- 3,000 a year, for the second stage of an oil-sealed vane vacuum pump. The rotor carries two blades, and its tail drives the oil pump.
- Datum, in mm: z 0 at the middle plate's face, z toward the end plate.
- Drive: the first rotor ends at z −9 in a slot 8.05 wide and 7 deep, square to the blades. At most 5 N m, 1,440 rpm.
- Bearings: 30 bore, z −9 to 0; 24 bore, z 31.8 to 39.
- Chamber: 90 bore, centred 9 off the axis, z 0 to 25. Gap 0.07 at the nearest point, end play 0.06 in all.
- Blades: 8.4 thick, in line across the axis, springs between.
- Lip seal for a 24 shaft, z 27.8 to 31.8.
- Oil pump: 28.1 bore, 2 off the axis, z 39 to 44, under a flat cover. One blade, 3.85 thick and 4.85 wide, slides across the tail, whose end must seal against the cover.

A tongue drives this rotor, so it needs no coupling of its own and can be assembled after the middle plate. The tongue is 8 mm thick and reaches 6.5 mm into its slot. With about 20 mm between the flanks' centres of force, 5 N m puts 250 N on each, or 250 / (14.4 × 6.5) = 2.7 MPa on average, which is little for steel.

I turn it from C45, cut the slots, harden the seal track against the lip and grind the running surfaces. The body is 71.86 mm in diameter and 24.94 mm long, which leaves the gaps asked for. Its 8.5 mm blade slot runs right across, so that the springs push both blades outward.

The tail is 23.95 mm in diameter and stops 0.1 mm short of the pump cover. A slot 4 mm wide in its end takes the oil blade. That end has only a 0.3 mm chamfer, since a long cone would open a leak past the oil pump. The price is that the lip seal must be put on over a thimble.

The part in build123d (millimetres):

```python
"""LV rotor."""

from build123d import *

LOW, HIGH = (Align.CENTER, Align.CENTER, Align.MIN), (Align.CENTER, Align.CENTER, Align.MAX)
BORE_D = 90
OFFSET = 9
PLAY = 0.05
TOP_GAP = 0.07
ROTOR_D = BORE_D - 2 * (OFFSET + TOP_GAP)
LV_END_PLAY = 0.06
MIDDLE_T = 24
LV_L = 25
END_T = 19
JOURNAL_D = 30
TAIL_D = 24
REAR_JOURNAL_L = 15
TONGUE_W = 8
TONGUE_L = 7
SLOT_W = 8.5
SLOT_OVER = 0.2
OIL_DEPTH = 5
OIL_SLOT_W = 4


def turned(profile):
    """Revolves corners (diameter, z) about Z."""
    with BuildSketch(Plane.XZ) as section:
        Polygon(*[(d / 2, z) for d, z in profile], align=None)
    revolve(section.sketch, Axis.Z)


def lv_rotor_profile():
    """From the tongue. The tail's end seals the oil pump and has no cone, so its seal goes on over a thimble."""
    journal, tail, z0, z1 = JOURNAL_D - PLAY, TAIL_D - PLAY, LV_END_PLAY / 2, LV_L - LV_END_PLAY / 2
    start, end = REAR_JOURNAL_L - MIDDLE_T - TONGUE_L + 0.5, LV_L + END_T - 0.1
    return [(journal - 1, start), (journal, start + 0.5), (journal, z0), (ROTOR_D, z0), (ROTOR_D, z1), (tail, z1), (tail, end - 0.3), (tail - 0.6, end)]


def slotted(profile, length):
    turned([(0, profile[0][1]), *profile, (0, profile[-1][1])])
    with Locations((0, 0, length / 2)):
        Box(SLOT_W, BORE_D, length + 2 * SLOT_OVER, mode=Mode.SUBTRACT)


profile = lv_rotor_profile()
with BuildPart() as rotor:
    slotted(profile, LV_L)
    with Locations(*[(0, s * (TONGUE_W + JOURNAL_D) / 2, profile[0][1]) for s in (-1, 1)]):
        Box(JOURNAL_D, JOURNAL_D, TONGUE_L, align=LOW, mode=Mode.SUBTRACT)
    with Locations((0, 0, LV_L + END_T)):  # slot of the oil pump's blade
        Box(OIL_SLOT_W, TAIL_D, OIL_DEPTH, align=HIGH, mode=Mode.SUBTRACT)

result = rotor.part
```
